A floor robot's battery, 150 g, lies on this hatch and is pressed down on it by a foam pad; the hatch closes the well from below, flush with the underside, and is opened only to change the battery. Taking the middle of the opening as datum, the opening is 43.4 mm in x and 77.8 mm in y with a ledge 1.8 mm deep; the wall at x = −21.7 has two 9 mm windows, at y = −22.3 and 21.7, just above a floor 2.2 mm thick, with the ledge cut away below them, and on the other side a notch 11.9 mm wide runs out along y = −0.1 to x = 36, with a hole for a 2.9 mm screw at x = 26.1 whose face is 4.2 mm above the underside. The underside is flat up to a radius of 122 mm about the robot's middle, which lies at x = 47.5, y = 65.7; outside it, and so at the opening's corner at x = −21.7, y = −38.9, it rises by 0.2 mm per mm. Parcel drops must not open it, no screw head may stand out toward the floor, and the yearly number is 50,000.

Two hooks and one screw hold the hatch, so changing the battery means one screw and a tilt. It is an ABS moulding with a plate 1.8 mm thick, as deep as the ledge, and 0.2 mm of room all round. At the corner where the underside rises, a flat plate would stand out by up to 0.5 mm, so that corner is cut from below to the same slope, which leaves it 1.3 mm thick at its tip.

The hooks are about 7.6 mm wide, pass through the windows and reach 2.4 mm past the plate's edge, over the chassis floor. They stick out beyond the plate, so mould steel can rise beneath them and no slide is needed; their flanks lean 3° for that.

On the other side an ear carries the screw. Its 9 mm boss rises to the screw hole's face, so the screw clamps boss against boss and doesn't bend the plate. The head sits in a recess 2.6 mm deep. The ear ends about 3.6 mm short of the notch, which leaves room for a fingernail to lift it.

CAD program (OpenSCAD, mm):

```openscad
// Battery hatch, drawn where it sits in the robot: the middle of the opening lies at x = -47.5, y = -65.7, and the underside at z = 10.

$fn = 96;
eps = 0.01;

SHUT_OFF = 3;  // draft of the edges along which the halves of a mould shut on each other
WALL = 2.2;
PLATE = 1.8;  // wall of the smaller mouldings
CLEAR = 3.2;
UNDER = 10;  // ground clearance
FLOOR = UNDER + WALL;
FLAT_R = 122;  // the underside rises outside this radius
SLOPE = 0.2;
HATCH = [-69, -104.4, -26, -27];
HATCH_SCREW = [-21.4, -65.8];
HATCH_EAR_W = 11.5;
HATCH_EAR_TOP = 14.2;
HATCH_TONGUES = [-88, -44];

module rect(x0, y0, x1, y1, radius) {
    offset(r = radius) offset(delta = -radius)
        translate([x0, y0]) square([x1 - x0, y1 - y0]);
}

module slot(a, b, width) {
    hull()
        for (p = [a, b])
            translate(p) circle(d = width);
}

module rod(at, diameter, z0, z1) {
    translate([at[0], at[1], z0]) cylinder(d = diameter, h = z1 - z0);
}

// What lies under the rising part of the underside, round the robot's middle.
module under_slope() {
    rise = 5 * SLOPE;
    rotate_extrude($fn = 360)
        polygon([
            [FLAT_R - 5, UNDER - rise],
            [FLAT_R + 5, UNDER - rise],
            [FLAT_R + 5, UNDER + rise]
        ]);
}

// The block narrows by the draft on its way up.
module hatch_tongue_flanks(y) {
    size = [6, 8];
    height = HATCH_EAR_TOP - UNDER;
    inset = 2 * height * tan(SHUT_OFF);
    translate([HATCH[0], y, UNDER])
        linear_extrude(height = height, scale = [1 - inset / size[0], 1 - inset / size[1]])
            square(size, center = true);
}

module hatch_tongue(y) {
    intersection() {
        translate([0, y, 0]) rotate([90, 0, 0])
            linear_extrude(height = 10, center = true)
                polygon([
                    [HATCH[0], UNDER + 1],
                    [HATCH[0] + 2, UNDER + 1],
                    [HATCH[0] + 2, 14],
                    [HATCH[0] - 2.4, 14],
                    [HATCH[0] - 2.4, FLOOR + 0.7],
                    [HATCH[0] - 1, FLOOR + 0.1],
                    [HATCH[0], FLOOR + 0.1]
                ]);
        hatch_tongue_flanks(y);
    }
}

module ear() {
    slot([HATCH[2] - 1, HATCH_SCREW[1]], [HATCH_SCREW[0] + 0.6, HATCH_SCREW[1]], HATCH_EAR_W);
}

module hatch() {
    difference() {
        union() {
            translate([0, 0, UNDER]) linear_extrude(height = PLATE) {
                rect(HATCH[0], HATCH[1], HATCH[2], HATCH[3], 2);
                ear();
            }
            rod(HATCH_SCREW, 9, UNDER + 1, HATCH_EAR_TOP);
            for (y = HATCH_TONGUES)
                hatch_tongue(y);
        }
        rod(HATCH_SCREW, 6.2, UNDER - 1, UNDER + 2.6);
        rod(HATCH_SCREW, CLEAR, UNDER, HATCH_EAR_TOP + eps);
        under_slope();  // keeps the outer front corner flush
    }
}

hatch();
```
